Between a robot's shoulder uprights, 170 mm apart, this arm swings ±70° and carries the upper arm's pivot 600 mm above the shoulder axis. Sideways sizes count from its middle plane: on the right, a steel ring 90 × 10 mm with its outer face at 78 mm drives it through eight M10 screws and two 10 mm dowels on a 51 mm circle; on the left it rides on a bearing ring 100 × 10 mm, centred at 69 mm; at the pivot it holds two taper bearings 55 × 17 mm, with outer faces at 50 mm, inside cheeks that start at 54 mm. A crank enters from the left and swings out behind, and its 34 mm wide rod closes to 43 mm behind the arm's line, where it needs rubber stops. Lugs on the uprights end the arm's own swing: the right one, which reaches in to 36 mm, must stop it on rubber 3° past its range to the rear and 2° past it to the front, and the left one, which reaches in to 60 mm, is the hard stop 4° past it to the front. Cables run inside, with plugs reached from the right. Loads are 900 Nm at the shoulder and 15 kN along the arm; 1,200 are needed a year.

This link is swung all day, so it is A356 aluminium, heat-treated to T6; iron would weigh 2.7 times as much. It is a hollow box with 8 mm walls, sand cast on its side round one core.

The box sits forward of the pivot line, from 80 mm ahead to 26 mm behind at its foot, which leaves the rod its way. Two M6 bosses on the back take the rod's buffers. Up to about 210 mm the back is open for the crank. There 900 Nm, plus 15 kN acting some 42 mm off the section's centre, gives about 45 MPa.

The walls thicken into two ears, each 24 mm thick. The bearing bores are blind toward the middle, so grease stays in and cables pass between them.

The left bearing seat is 1.5 mm deeper than its ring needs. The ring can slide, and the driven side alone locates the arm. A 44 × 108 mm window on the right reaches the plugs.

The model, in CadQuery:

```python
"""Lower arm."""

import math
import cadquery as cq

LOWER_ARM = 600
STOCK, DRAFT, LEAD_IN = 3, 2, 0.5  # machining stock and draft of castings; chamfer of seats and shaft ends
PITCH = {3: 0.5, 4: 0.7, 5: 0.8, 6: 1, 8: 1.25, 10: 1.5, 12: 1.75, 16: 2}
CLEAR = {3: 3.4, 4: 4.5, 5: 5.5, 6: 6.6, 8: 9, 10: 11, 12: 13}
SINK = {3: 6.5, 4: 8, 5: 10, 6: 11, 8: 15}
NOTCH = 4  # each joint has a notch in both its links: a gauge blade drops into the pair at zero, where the turn counter is set


def polar(radius, angle, about=(0, 0)):
    return (about[0] + radius * math.cos(math.radians(angle)), about[1] + radius * math.sin(math.radians(angle)))


def ring(radius, count, start=0, about=(0, 0)):
    return [polar(radius, start + 360 * k / count, about) for k in range(count)]


def corners(x, y, *radius, about=(0, 0)):
    return [(about[0] + i * x, about[1] + j * y, *radius) for i, j in ((1, 1), (-1, 1), (-1, -1), (1, -1))]


def inset(discs, by):
    return [(x, y, r - by) for x, y, r in discs]


SHAFT_END = 78
SHAFT_BOLT_R, SHAFT_SCREW, SHAFT_THREAD, SHAFT_DOWEL = 25.5, (10, 140), 29, (10, 40)
SHAFT_DOWELS = ring(SHAFT_BOLT_R, 2)
SHAFT_BOLTS = [polar(SHAFT_BOLT_R, side + 39 * (k - 1.5)) for side in (90, 270) for k in range(4)]  # grade 12.9 at 36 kN each: friction alone holds 1100 Nm
RING_D, RING_T = 90, 10  # a steel ring spreads those screws' force over the arm, whose casting is heat-treated to T6: 65 MPa
RING_SEAT = SHAFT_END - RING_T
DRUM_R, DRUM_HALF, DRUM_ROOM, ARM_WALL = 112, 76, 58, 8
DRUM_BOSS, DRUM_BOSS_R = 32, 55  # keeps the holes of the shaft screws blind, and takes the earth screw
SUPPORT_FLOAT = 1.5  # the driven side alone locates the arm: the left bearing's outer ring slides in its seat
BEAM = [(40, 57, -80, 26), (480, 51, -71, 21)]
BEAM_CORE = [BEAM[0], (450, 50, -68.5, 20), (505, 33, -65, 11)]  # the walls thicken into the ears
COLLAR = [(464, 50, -70, 20), (470, 53, -77, 22), (488, 53, -77, 22), (494, 48, -68, 19)]
COLLAR_LUG, COLLAR_LUG_HALF = [(-69, 484, 6), (-69, 500, 6), (-58, 500, 6)], 38  # a small boss in front of each ear
EAR_IN, EAR_OUT, EAR_R = 26, 50, 35
DAMPER_AT, DAMPER_SEAT, DAMPER = (-33, 5), 115, (56, 60, 13)
BUFFERS, BUFFER_SEAT = [(0, 270), (0, 380)], 26  # the rod meets them before the parallelogram folds
HORN, HORN_BUFFER = [(147, 11, 10), (96, 11, 10), (88, 55, 10)], (-59, 138)  # stops the arm 3 degrees past its range to the rear
SPUR, SPUR_TURN = [(136, -4, 6), (96, -4, 6), (84, -58, 6), (134, -18, 6)], -45  # on the drum's left cheek: the hard stop behind the damper
ARM_CLIP_BOLTS, ARM_CLIP_SEAT, CLIP_WALL = [(-26, 175), (-28, 440)], 40, 9  # on the right wall, inside
SERVICE_AT, SERVICE_FACE = (-26, 305), 57  # a window in that wall, behind which the upper arm's harness is unplugged
SERVICE_COVER, SERVICE_BOLTS, SERVICE_WINDOW = (19, 65, 10), (18, 64), (12, 44, 10)
CHEEK_R = 46

YZ = cq.Plane.named("YZ")
XZ = cq.Plane.named("XZ")
CENTRE = [(0, 0)]


def tangents(discs):
    """The arcs of a band stretched round discs (x, y, r): x, y, r, first and last angle."""
    outmost = [max(discs, key=lambda d: d[0] * math.cos(a) + d[1] * math.sin(a) + d[2]) for a in (math.radians(k / 2 + 0.2) for k in range(720))]
    rim = [d for k, d in enumerate(outmost) if d != outmost[k - 1]]
    turns = [math.degrees(math.atan2(b[1] - a[1], b[0] - a[0]) - math.acos((a[2] - b[2]) / math.dist(a[:2], b[:2]))) for a, b in zip(rim, rim[1:] + rim[:1])]
    return [(*d, turns[k - 1], turns[k - 1] + (turns[k] - turns[k - 1]) % 360) for k, d in enumerate(rim)]


def band(discs, z=0):
    """That band as a wire at height z."""
    outline = cq.Workplane("XY", origin=(0, 0, z))
    if len(discs) == 1:
        x, y, r = discs[0]
        return outline.moveTo(x, y).circle(r).val()
    for k, (x, y, r, a0, a1) in enumerate(tangents(discs)):
        start, middle, end = (polar(r, a, (x, y)) for a in (a0, (a0 + a1) / 2, a1))
        outline = outline.lineTo(*start) if k else outline.moveTo(*start)
        outline = outline.threePointArc(middle, end)
    return outline.close().val()


def pad(plane, discs, foot, top, edge=0, draft=DRAFT):
    """A boss on the band round the discs, drafted from foot to top, its top edge rounded."""
    rim = inset(discs, abs(top - foot) * math.tan(math.radians(draft)))
    solid = cq.Workplane(obj=cq.Solid.makeLoft([band(discs, foot), band(rim, top)], True))
    if edge:
        solid = solid.faces(">Z" if top > foot else "<Z").edges().fillet(edge)
    return solid.val().moved(plane.location)


def slab(points, foot, top, edge):
    """A prism on a polygon, with all edges rounded."""
    return cq.Workplane("YZ", origin=(foot, 0, 0)).polyline(points).close().extrude(top - foot).edges().fillet(edge)


def beam(rows, wall=0, corner=16):
    """The lower arm's box through its rows; front and back are crowned for draft."""
    sections = []
    for z, half, front, back in rows:
        half, front, back, crown = half - wall, front + wall, back - wall, 1.5
        points = [(0, front, z), (half, front + crown, z), (half, back - crown, z), (0, back, z), (-half, back - crown, z), (-half, front + crown, z)]
        face = cq.Face.makeFromWires(cq.Wire.makePolygon([cq.Vector(*p) for p in points], close=True))
        sections.append(face.fillet2D(corner - wall, [v for v in face.Vertices() if abs(v.X) > 1]).outerWire())
    return cq.Solid.makeLoft(sections, True)


def pocket(plane, discs, top, floor):
    return cq.Solid.extrudeLinear(band(discs, floor), [], cq.Vector(0, 0, top - floor)).moved(plane.location)


def facing(plane, discs, level, side=1):
    return pocket(plane, discs, level + side * (STOCK + 1), level)


def zero_notch(plane, start, end, top, floor):
    return pocket(plane, [(*start, NOTCH / 2), (*end, NOTCH / 2)], top, floor)


def turned(plane, spots, top, floor, section):
    """Round cutters at the spots; section is radius and depth along the wall."""
    way = math.copysign(1, floor - top)
    points = [(0, top), *((r, top + way * z) for r, z in section)]
    tool = cq.Workplane("XZ").polyline(points).close().revolve(360, (0, 0), (0, 1)).val()
    return cq.Workplane(plane).pushPoints(spots).eachpoint(lambda spot: tool.moved(spot), True)


def bore(plane, spots, d, top, floor):
    deep = abs(top - floor)
    return turned(plane, spots, top, floor, [(d / 2, 0), (d / 2, deep), (0, deep)])


def seat(plane, spots, d, top, floor):
    """An H7 bore with a lead-in."""
    # Those over 100 across are beyond the boring head, and are finish-milled
    r, deep = d / 2, abs(top - floor)
    return turned(plane, spots, top, floor, [(r + LEAD_IN, 0), (r, LEAD_IN), (r, deep), (0, deep)])


def drilled(plane, spots, d, top, floor):
    r, deep = d / 2, abs(top - floor)
    return turned(plane, spots, top, floor, [(r, 0), (r, deep), (0, deep + r * math.tan(math.radians(20)))])


def tapped(plane, spots, d, top, floor, through=False):
    pitch = PITCH[d]
    r, deep = d / 2, abs(top - floor) + 2 * pitch * through
    core, spare = r - pitch / 2, (0.5 if through else 2) * pitch
    point = core * math.tan(math.radians(20))
    return turned(plane, spots, top, floor, [(r, 0), (r, deep), (core, deep), (core, deep + spare), (0, deep + spare + point)])


def flank(spot, foot, way):
    """The drafted side of a pad along x: spot is where it would lie without draft, and way is out of it."""
    slope, rise, way = math.tan(math.radians(DRAFT)), spot[0] - foot, cq.Vector(*way)
    return cq.Plane(
        origin=cq.Vector(*spot) - way * (slope * abs(rise)),
        xDir=way.cross(cq.Vector(1, 0, 0)),
        normal=way + cq.Vector(math.copysign(slope, rise), 0, 0),
    )


drum = [(-DRUM_HALF, 0), (-DRUM_HALF, DRUM_R - 2.5), (0, DRUM_R), (DRUM_HALF, DRUM_R - 2.5), (DRUM_HALF, 0)]
ear = [(0, LOWER_ARM, EAR_R), (-44, 515, 24), (-56, 482, 12), (7, 482, 12)]
mouth = [(-150, -100), (-12, -4), (-4, 210), (180, 210), (180, -150), (-150, -150)]

room = (
    cq.Workplane("YZ", origin=(-DRUM_ROOM, 0, 0))
    .circle(DRUM_R - 11)
    .extrude(2 * DRUM_ROOM)
    .edges("%CIRCLE")
    .fillet(10)
    .union(beam(BEAM_CORE, ARM_WALL))
    .union(slab(mouth, -45, 45, 16))  # open below and behind, for crank, rod and cables
    .cut(pad(YZ, [(0, 0, DRUM_BOSS_R)], -DRUM_ROOM - 1, -DRUM_BOSS, 2))
)
for y, z in ARM_CLIP_BOLTS:
    room = room.cut(pad(YZ, [(y - 14, z, 12), (y, z, 12)], -52, -ARM_CLIP_SEAT, 2))

arm = (
    cq.Workplane("XY")
    .polyline(drum)
    .close()
    .revolve(360, (0, 0), (1, 0))
    .edges("<X or >X")
    .fillet(8)
    .union(beam(BEAM))
    # the line where the beam meets the drum
    .edges(cq.selectors.BoxSelector((-62, -90, 60), (62, 40, 120), boundingbox=True))
    .fillet(8)
    .union(beam(COLLAR))
)
for s in (1, -1):
    arm = arm.union(pad(YZ, ear, 0, s * EAR_OUT, 4))
    arm = arm.union(pad(YZ, COLLAR_LUG, 0, s * COLLAR_LUG_HALF, 4))

spur_plane = cq.Plane(origin=(0, 0, 0), xDir=(0, *polar(1, SPUR_TURN)), normal=(1, 0, 0))
arm = (
    arm.union(pad(YZ, [(0, 0, RING_D / 2 + 5)], 2 - DRUM_HALF, -SHAFT_END - STOCK))
    .union(pad(YZ, inset(corners(*SERVICE_COVER, about=SERVICE_AT), -1), 8 - SERVICE_FACE, -SERVICE_FACE - STOCK))
    .union(pad(YZ, HORN, 0, 3 - DRUM_HALF, 3))
    .union(pad(spur_plane, SPUR, 0, DRUM_HALF - 1, 2))
    .union(pad(YZ, corners(4, DAMPER[1] / 2, 3, about=(7 - DAMPER_SEAT, DAMPER_AT[1])), 0, DAMPER_AT[0] - DAMPER[0] / 2 - 3))
)
for b in BUFFERS:
    arm = arm.union(pad(XZ, [(*b, 15)], -18, -BUFFER_SEAT, draft=10))

arm = (
    arm.cut(room)
    .cut(slab(corners(100, 90, about=(0, 583)), -EAR_IN, EAR_IN, 8))
    .cut(pad(YZ, [(0, 0, 43)], DRUM_HALF + 1, 40))
)

ARM_STOP = flank((*HORN_BUFFER, HORN[0][1] - HORN[0][2]), 0, (0, 0, -1))
DAMPER_FACE = flank((DAMPER_AT[0], -DAMPER_SEAT, DAMPER_AT[1]), 0, (0, -1, 0))

arm = (
    arm
    # hub, with pressure ring, shaft screws and shaft dowels
    .cut(facing(YZ, [(0, 0, RING_D / 2 + 9)], -SHAFT_END, -1))
    .cut(seat(YZ, CENTRE, RING_D, -SHAFT_END, -RING_SEAT))
    .cut(tapped(YZ, SHAFT_BOLTS, SHAFT_SCREW[0], -RING_SEAT, SHAFT_THREAD - RING_SEAT))
    .cut(drilled(YZ, SHAFT_DOWELS, SHAFT_DOWEL[0], -RING_SEAT, SHAFT_DOWEL[1] / 2 + 2 - RING_SEAT))
    # cable clip screws and their heads
    .cut(bore(YZ, ARM_CLIP_BOLTS, SINK[5], -57, -ARM_CLIP_SEAT - CLIP_WALL))
    .cut(drilled(YZ, ARM_CLIP_BOLTS, CLEAR[5], -ARM_CLIP_SEAT - CLIP_WALL, 1 - ARM_CLIP_SEAT))
    # service cover seat, window and screws
    .cut(facing(YZ, inset(corners(*SERVICE_COVER, about=SERVICE_AT), -3), -SERVICE_FACE, -1))
    .cut(pocket(YZ, corners(*SERVICE_WINDOW, about=SERVICE_AT), -SERVICE_FACE, -43))
    .cut(tapped(YZ, corners(*SERVICE_BOLTS, about=SERVICE_AT), 6, -SERVICE_FACE, -42, through=True))
    # way for the crank, support bearing
    .cut(bore(YZ, CENTRE, 94, DRUM_HALF, DRUM_ROOM - 1))
    .cut(seat(YZ, CENTRE, 100, DRUM_HALF, DRUM_HALF - 12 - SUPPORT_FLOAT))
    # earth screw
    .cut(tapped(YZ, CENTRE, 5, -DRUM_BOSS, -10 - DRUM_BOSS))
)
for s in (1, -1):
    # grease room, closed toward the fork, and elbow bearing
    arm = arm.cut(bore(YZ, [(0, LOWER_ARM)], 48, s * EAR_OUT, s * (EAR_IN + 3.5)))
    arm = arm.cut(seat(YZ, [(0, LOWER_ARM)], 55, s * EAR_OUT, s * (EAR_OUT - 17)))

arm = (
    arm
    # damper screw, buffers, horn buffer
    .cut(tapped(DAMPER_FACE, CENTRE, 6, 0, -14, through=True))
    .cut(tapped(XZ, BUFFERS, 6, -BUFFER_SEAT, -12, through=True))
    .cut(tapped(ARM_STOP, CENTRE, 6, 0, -11))
    .cut(zero_notch(YZ, (0, DRUM_R - 12), (0, DRUM_R), -DRUM_HALF - 1, 6 - DRUM_HALF))
    .cut(zero_notch(YZ, (0, LOWER_ARM - CHEEK_R - 12), (0, LOWER_ARM - CHEEK_R + 6), EAR_OUT + 1, EAR_OUT - 3))
)

result = arm
```
